Under a drone's body, two parallel beams carry each retracting leg. Near the leg, this part ties the beams' ends to the body's lower and upper plates, so that both plates share the load. Datum: the lower plate's top face, on the leg's centre line.

- Lower plate: 2 mm, with 3.4 mm holes 19.5 mm to each side, 138 mm from the body's axis. Under them lie the beams' M3 threads.
- Upper plate: underside 48 mm up, 3.4 mm holes 10 mm to each side, also at 138 mm.
- An arm bracket begins at 142 mm. A loop of leads reaches out to 134 mm.
- The arm's leads climb outward through this place, 14 to 27 mm up and as much as 6 mm off the centre line. They slide when the arm folds. Their largest plug is 10.2 x 5.2 mm.
- Load: 82 N standing, 250 N in a hard landing.
- 100 needed a year.

Leads and load want the same spot, so the part is a frame with the leads going through its middle. It is milled from 6 mm 6061 plate, which fits the 8 mm between bracket and lead loop.

- **Foot.** 48 mm wide and 6 mm thick, to reach both beams. One screw on each side passes foot and lower plate into a beam and clamps all three.
- **Web.** 28 mm wide and the full 48 mm high, so that it fills the gap between the plates. Two M3 threads, 8 mm deep in its top edge, take the upper plate's screws.
- **Window.** A 16 x 28 mm slot at mid-height passes the leads and their largest plug. It leaves a 6 x 6 mm post on each side: 250 / 72 = 3.5 MPa in a hard landing. Bare aluminium edges would chafe the live leads that slide through, until they short. So the edges are deburred, and a rubber sleeve is glued in before the leads go in. It is sold round, 24 mm outside with a 1 mm wall, is cut 6 mm long and takes the slot's shape; the 14 x 26 mm left still passes leads and plug.
- **Corners.** 2.5 mm radii join web and foot, which an end mill leaves anyway.

The edge holes are drilled in a jig.

The model, in CadQuery:

```python
"""Leg bulkhead, drawn lying down: y is up from the lower plate's top face, x = 0 is the leg's centre line, and z runs through the thickness."""

import cadquery as cq

PITCH = {2.5: 0.45, 3: 0.5, 4: 0.7, 5: 0.8}
CLEAR = {3: 3.4, 4: 4.5, 5: 5.5}
HUB_GAP = 48
BEAM_Y = 16.5
BEAM_T = 6
BEAM_THREAD = 8
BULKHEAD_T = 6
BULKHEAD_W = 28
BULKHEAD_EARS = (48, 6)
BULKHEAD_WINDOW = (16, 28)
BULKHEAD_SCREW_Y = 10


def tapped(body, m, depth, plane, points):
    """A blind thread, and the tap drill's hole three pitches beyond it."""
    body = body.copyWorkplane(plane).pushPoints(points).hole(m, depth)
    return body.copyWorkplane(plane).pushPoints(points).hole(m - PITCH[m], depth + 3 * PITCH[m])


BEAM_MID = BEAM_Y + BEAM_T / 2


def bulkhead_blank():
    half, ear, thick = BULKHEAD_W / 2, BULKHEAD_EARS[0] / 2, BULKHEAD_EARS[1]
    return (
        cq.Workplane("XY")
        .polyline([(-ear, 0), (ear, 0), (ear, thick), (half, thick), (half, HUB_GAP), (-half, HUB_GAP), (-half, thick), (-ear, thick)])
        .close()
        .extrude(BULKHEAD_T)
        .edges("|Z")
        .filter(lambda e: abs(e.Center().y - thick) < 0.01 and abs(e.Center().x) < ear - 1)
        .fillet(2.5)
    )


def bulkhead_window():
    """Deburred, then lined with a glued rubber sleeve, 1 mm thick, on which the leads slide."""
    width, height = BULKHEAD_WINDOW
    return cq.Workplane("XY").center(0, HUB_GAP / 2).slot2D(height, width, 90).extrude(BULKHEAD_T)


ear_top = cq.Workplane("ZX", origin=(0, BULKHEAD_EARS[1], BULKHEAD_T / 2))
top = cq.Workplane("ZX", origin=(0, HUB_GAP, BULKHEAD_T / 2))

bulkhead = (
    bulkhead_blank()
    .cut(bulkhead_window())
    .copyWorkplane(ear_top)
    .pushPoints([(0, -BEAM_MID), (0, BEAM_MID)])
    .hole(CLEAR[3], BULKHEAD_EARS[1])
)
bulkhead = tapped(bulkhead, 3, BEAM_THREAD, top, [(0, -BULKHEAD_SCREW_Y), (0, BULKHEAD_SCREW_Y)])

result = bulkhead
```
